The white robot's head needs a raised crest in teal, running from the brow up to the crown. It is an ornament, but a child pushing the head down with 50 N may press on it.

Datum: the centre of a 2.5 mm hole in the head's front skin, which is white ABS 1.6 mm thick; y is up, z forward.

- The crown is flat across the middle. Its surface passes z = 1.8 at y = -18, z = -0.2 at y = 1.5 and z = -3.1 at y = 7, where the head ends.
- Below the hole a round face stands out of it: an upright cylinder of 14 mm radius about z = -5.2, whose top is rounded over with a 12 mm radius and ends at y = -3.5.
- The visor ends at y = -16.5, and a ridge in its middle at y = -12.5.

The crest must sit close on both surfaces and not turn. 60,000 a year.

Teal on white is cheapest as a separate ABS moulding in its own colour, with no paint or masking. It is cemented on.

Its back is the exact negative of the head, over the flat crown and the rounded face, so there is no gap to show and the shape itself stops it turning. A 2.4 mm peg goes through the hole and sets its place while the cement dries. If the cement did nothing, a 50 N push would shear the peg at 50 / 4.5 mm² = 11 MPa.

The front is two faceted blocks. A brow 14 mm wide starts 10 mm below the hole, clear of the visor. A strip about 9 mm wide runs from it to the top of the head and thins to 1.7 mm there. A shallow tapered recess breaks up the brow. All faces lean with the draw, so two mould halves are enough.

The model, in build123d:

```python
"""White crest. Here y is measured up from the floor and z forward from the head's seam; the centre of the hole, the brief's datum, is at (0, 176, 6.7)."""

from functools import cache
from math import copysign, cos, radians, sin, tan
from build123d import *

draft = 1  # degrees, on outer faces
rib_draft = 0.6  # degrees, on ribs, bosses and bores
peg_d = 2.4
head_gap = 0.8  # the head can be pushed so far past its catch
white_neck_z = 132.5
face_r, face_forward = 14, 1.5


def corners(outline):
    """Each corner, counter-clockwise, with the directions into and out of it and its radius."""
    if sum(a[0] * b[1] - b[0] * a[1] for a, b in zip(outline, [*outline[1:], outline[0]])) < 0:
        outline = outline[::-1]
    at = [Vector(*p[:2]) for p in outline]
    return [(p, (p - at[i - 1]).normalized(), (at[(i + 1) % len(at)] - p).normalized(), sum(outline[i][2:])) for i, p in enumerate(at)]


def inset(outline, by):
    moved = []
    for p, a, b, r in corners(outline):
        q = p + Vector(-a.Y - b.Y, a.X + b.X) * (by / (1 + a.dot(b)))
        moved.append((q.X, q.Y, r and max(r - by * copysign(1, a.cross(b).Z), 0.15)))
    return moved


def contour(outline, z=0):
    ends = []
    for p, a, b, r in corners(outline):
        p, half = p + Vector(0, 0, z), radians(a.get_angle(b)) / 2
        reach = r * tan(half)
        ends.append((p - a * reach, p + (b - a).normalized() * (r / cos(half) - r), p + b * reach) if r else (p,))
    edges = []
    for here, there in zip(ends, [*ends[1:], ends[0]]):
        edges += [Edge.make_three_point_arc(*here)] if len(here) > 1 else []
        edges.append(Edge.make_line(here[-1], there[0]))
    return Wire(edges)


def pad(outline, z0, z1, bevel=0, lean=draft, rise=None):
    """An extrusion from z0 to z1 that leans in by its draft; its far edge is bevelled in by bevel over the height rise."""
    slope, rise = tan(radians(lean)), rise or bevel
    levels = [(0, z0), (slope * (abs(z1 - z0) - rise), z1 - copysign(rise, z1 - z0))]
    levels += [(levels[1][0] + bevel, z1)] if bevel else []
    return Solid.make_loft([contour(inset(outline, by), z) for by, z in levels], ruled=True)


def turned(profile, axis=Axis.Z, angle=360):
    """A revolve of the outline (radius, length along the axis)."""
    across = Vector(0, 1, 0) if axis == Axis.X else Vector(1, 0, 0)
    plane = Plane(axis.position, x_dir=across, z_dir=across.cross(axis.direction))
    return Solid.revolve(plane * Face(contour(profile)), angle, axis)


def post(d, z0, z1, at=(0, 0), lean=rib_draft):
    """A round boss or core pin of diameter d at z0, slimmer toward z1."""
    r1 = d / 2 - abs(z1 - z0) * tan(radians(lean))
    return turned([(0, z0), (d / 2, z0), (r1, z1), (0, z1)]).moved(Pos(*at))


def facets(points, inside=0, lean=draft):
    """A faceted body that stands on z = 0, drafted along z; with inside, the room behind a wall of that thickness."""
    with BuildPart() as hull:
        ConvexPolyhedron(points)
    body = hull.solid()
    for face in body.faces():
        normal, foot = face.normal_at(), min((Vector(v) for v in face.vertices()), key=lambda v: v.Z)
        steep = abs(normal.Z) < sin(radians(lean))
        if steep:
            normal = (Vector(normal.X, normal.Y, 0).normalized() + Vector(0, 0, tan(radians(lean)))).normalized()
        if normal.Z > 0 and (steep or inside):
            body = body.split(Plane(foot - normal * inside, z_dir=normal), Keep.BOTTOM)
    return body


def armour(rows, inside=0, slope=1):
    """A faceted block through rows (y, x0, x1, depth, bevel); slope is the depth that the bevels take for each mm of width."""
    return facets([p for y, x0, x1, depth, b in rows for x, way in ((x0, 1), (x1, -1))
                   for p in ((x, y, 0), (x, y, depth - b * slope), (x + way * b, y, depth))], inside)


def fused(solids):
    return solids[0].fuse(*solids[1:]).solid()


def upper(solid):
    return solid.split(Plane.XY, Keep.TOP)


def cut(solids):
    add(solids, mode=Mode.SUBTRACT)


def seated(solids, skin, pegs=()):
    """A trim: what stands proud of the skin, with pegs (x, y, depth of the skin there)."""
    with BuildPart() as trim:
        add(solids)
        cut(skin)
        add([post(peg_d, z + 1, z - 2.2, (x, y)) for x, y, z in pegs])
    return trim.part


def face_dome(r, top):
    return upper(turned([(0, 141), (r, 141), (r, top, r - 2), (0, top + 0.5)], Axis.Y).moved(Pos(0, 0, face_forward)))


@cache
def white_head_skin(side, inside=0):
    base, d = white_neck_z + head_gap, 0 if side > 0 else 8
    hood = [(base, -14, 14, 5 + d, 2), (140, -16.3, 16.3, 6 + d, 2), (161, -16.7, 16.7, 6 + d, 2), (176, -14.3, 14.3, 4 + d, 2)]
    crown = [(158, -15, 15, 8.5 + d, 3), (177.5, -11.3, 11.3, 6.5 + d, 3), (183, -8.5, 8.5, 3.6 + d, 3)]
    blocks = [armour(hood, inside, 0.6), armour(crown, inside, 0.7)]
    if side > 0:
        plan = lambda y, less: [(x * way, y, z) for x, z in ((15.8 - less, 0), (15.6 - less, 7), (11 - less, 17 - less), (4, 19.5 - less))
            for way in (-1, 1)]
        blocks += [facets([*plan(base + 0.6, 1.6), *plan(137, 0), *plan(145.5, 0), *plan(148, 1.6)], inside),
            face_dome(face_r - 1.25 * inside, 172.5 - 1.25 * inside)]
        blocks.append(armour([(base + 0.2, -4.8, 4.8, 22.5, 0.8), (147, -4.6, 4.6, 22, 0.8), (150.3, -4.4, 4.4, 17, 0.8)], inside))
    return fused(blocks)


crest_peg = (0, 176, 6.7)

brow = armour([(166, -6.8, 6.8, 15.8, 1), (171, -7, 7, 14, 1), (173.8, -6, 6, 10.5, 1)])
strip = armour([(170, -4.6, 4.6, 12.5, 0.6), (180, -4.3, 4.3, 7.3, 0.6), (182.9, -4.2, 4.2, 5.3, 0.6)])
with BuildPart() as crest:
    add(seated([brow, strip], white_head_skin(1), [crest_peg]))
    cut(pad([(-3.4, 165), (3.4, 165), (2.3, 170.3), (-2.3, 170.3)], 17, 14.7))

result = crest.part
```
